- Upper floor of an L-shaped bioreactor tower; carries gas parts, their connections and the screen post.
- Millimetres from tower rear (x), connection side (y) and bench (z). Top surface: z = 487.5.
- Steel walls to join: x = 1.5; y = 423.5; nose wall y = 295.5, x = 352 to 398.
- Post: 25.4 diameter, M10 screw, at (268, 385); 16 N m, shared with a stiffening plate underneath.
- Top cover: inner faces x = 4, y = 4 and y = 421; M4 screws at z = 503, y = 80 and 345 (rear), x = 200 (far side). Its window at y = 4 spans x = 12 to 164, up to z = 600.
- Side cover: inner faces x = 188 and y = 294, joined by a 104 radius; M4 screw at x = 177, y = 4, z = 462.
- In the window: four 13 mm gas inlets, x = 26, z = 517 to 586, pitch 23; M12 fittings at (72, 579) and x = 110 and 144, z = 521 and 560; manifold screws at x = 38, z = 528.5 and 574.5.
- Flow controller: M4 at x = 72, y = 170 and 230.
- Cables pass at (125, 110) and (315, 385).
- 300 yearly.

Most of what the deck meets lies on planes square to it, so I bend those faces from the deck's own sheet: 1.52 mm DC01, laser-cut and powder-coated. That fixes the gas connections, cover screws and post to one part.

- The gas panel is bent up 118 mm at y = 4. It runs from x = 9 to 166 and up to z = 604, so it closes the cover's window with 2 to 4 mm of overlap.
- Three tabs, 20 mm wide and 26 mm high, stand against the top cover's inner faces and hold pressed-in M4 nuts. A fourth tab hangs down for the side cover's screw.
- Flanges 18 mm deep turn down along the rear wall, far wall and nose wall. They take the spot welds and stiffen the edges that carry the post's moment.
- Relief slots separate the panel and tabs from the flat sheet beside them.
- Cables pass through two 32 mm holes with grommets.

The part in FreeCAD (millimetres):

```python
"""Deck."""

import math

import FreeCAD as App
import Part
from FreeCAD import Vector

Y = Vector(0, 1, 0)
Z = Vector(0, 0, 1)
NX = Vector(-1, 0, 0)
NY = Vector(0, -1, 0)
NZ = Vector(0, 0, -1)
SHEET = 1.52
WALL = 4
WIDTH = 425
FACE_X = 192
COVE_R = 100
NOSE_Y = 290
DECK = 486
GAS_X, GAS_ZS, GAS_OUT = 26, (517, 540, 563, 586), (72, 579)
PROBE_SOCKETS, BLANKS = ((110, 521), (144, 521)), ((110, 560), (144, 560))
JAMB_X = 177
JAMB_ZS = (44, 462)
HOOD_YS, HOOD_X, HOOD_Z = (80, 345), 200, 503
MFC_AT, MFC_PITCH, DECK_HOLES, GROMMET_HOLE = (72, 200), 60, ((125, 110), (315, 385)), 32  # x, y on the deck
GAS_SCREWS = ((38, 528.5), (38, 574.5))
POST_AT = (268, 385)


def outline(*points):
    """A face from corners (u, v) or (u, v, radius)."""
    corners = []
    for i, (u, v, *size) in enumerate(points):
        p = Vector(u, v, 0)
        if not size:
            corners.append((p,))
            continue
        r = size[0]
        a = (Vector(*points[i - 1][:2], 0) - p).normalize()
        b = (Vector(*points[(i + 1) % len(points)][:2], 0) - p).normalize()
        half = a.getAngle(b) / 2
        reach = r / math.tan(half)
        middle = p + (a + b).normalize() * (r / math.sin(half) - r)
        corners.append((p + a * reach, middle, p + b * reach))
    edges = []
    for corner, following in zip(corners, corners[1:] + corners[:1]):
        if len(corner) == 3:
            edges.append(Part.Arc(*corner).toShape())
        edges.append(Part.LineSegment(corner[-1], following[0]).toShape())
    return Part.Face(Part.Wire(edges))


def pierced(part, plane, holes, reach=2 * SHEET):
    """Round holes {diameter: places} through the wall that lies on plane."""
    normal = plane.Rotation.multVec(Z)
    drills = [Part.makeCylinder(d / 2, 2 * reach, plane.multVec(Vector(u, v, -reach)), normal)
              for d, places in holes.items() for u, v in places]
    return part.cut(drills)


def flange(part, start, end, out, up, height, relief=False):
    """Bends a leg up from the plate. start to end is the outer corner, out the way that the leg's outside looks."""
    start, end = Vector(*start), Vector(*end)
    turn = App.Rotation(out, up, out.cross(up), "XYZ")
    r = 2 * SHEET
    if relief:
        extra = (end - start).normalize() * 2
        notch = outline((-r - 1, 0), (9, 0), (9, SHEET), (-r - 1, SHEET))
        notch.Placement = App.Placement(start - extra, turn)
        part = part.cut(notch.extrude(end - start + extra * 2))
    leg = outline((-r - 1, 0), (0, 0, r), (0, height), (-SHEET, height), (-SHEET, SHEET, SHEET), (-r - 1, SHEET))
    leg.Placement = App.Placement(start, turn)
    return part.fuse(leg.extrude(end - start)).removeSplitter()


def side_plane(y):
    return App.Placement(Vector(0, y, 0), App.Rotation(Vector(1, 0, 0), 90))


CLINCH = 5.4
BLIND_STANDOFF = 7.1
INSET = 3 * SHEET
MFC_SCREWS = [(MFC_AT[0], MFC_AT[1] + s * MFC_PITCH / 2) for s in (-1, 1)]


def plate_plan(front):
    """The deck's flat L, which ends at x = front."""
    face, nose = FACE_X - WALL - 1, NOSE_Y + WALL + INSET
    return outline((INSET, INSET), (face - 2, INSET), (face - 2, nose, COVE_R + 8), (front, nose), (front, WIDTH - WALL - INSET),
                   (346, WIDTH - WALL - INSET), (346, WIDTH - INSET), (INSET, WIDTH - INSET))


top, inner = DECK + SHEET, WALL + SHEET
deck = plate_plan(398).translated(Vector(0, 0, DECK)).extrude(Vector(0, 0, SHEET))
for start, end, out in (((SHEET, 105), (SHEET, 320), NX), ((20, WIDTH - SHEET), (175, WIDTH - SHEET), Y), ((225, WIDTH - SHEET), (340, WIDTH - SHEET), Y),
                        ((356, NOSE_Y + inner), (398, NOSE_Y + inner), NY)):
    deck = flange(deck, (*start, top), (*end, top), out, NZ, 18)
deck = flange(deck, (JAMB_X - 8, WALL, top), (JAMB_X + 8, WALL, top), NY, NZ, 34, relief=True)
deck = flange(deck, (9, WALL, DECK), (JAMB_X - 11, WALL, DECK), NY, Z, 118, relief=True)  # the gas panel
for y in HOOD_YS:
    deck = flange(deck, (WALL, y - 10, DECK), (WALL, y + 10, DECK), NX, Z, 26, relief=True)
deck = flange(deck, (HOOD_X - 10, WIDTH - WALL, DECK), (HOOD_X + 10, WIDTH - WALL, DECK), Y, Z, 26, relief=True)
deck = pierced(deck, side_plane(WALL), {13.5: [(GAS_X, z) for z in GAS_ZS], BLIND_STANDOFF: GAS_SCREWS, 12.3: (GAS_OUT, *PROBE_SOCKETS, *BLANKS), CLINCH: [(JAMB_X, JAMB_ZS[1])]})
deck = pierced(deck, App.Placement(Vector(WALL, 0, 0), App.Rotation(Vector(1, 1, 1), 120)), {CLINCH: [(y, HOOD_Z) for y in HOOD_YS]})
deck = pierced(deck, side_plane(WIDTH - WALL), {CLINCH: [(HOOD_X, HOOD_Z)]})
deck = pierced(deck, App.Placement(Vector(0, 0, DECK), App.Rotation()), {GROMMET_HOLE: DECK_HOLES, 4.5: MFC_SCREWS, 10.5: [POST_AT]})

result = deck.removeSplitter()
Part.show(result)
```
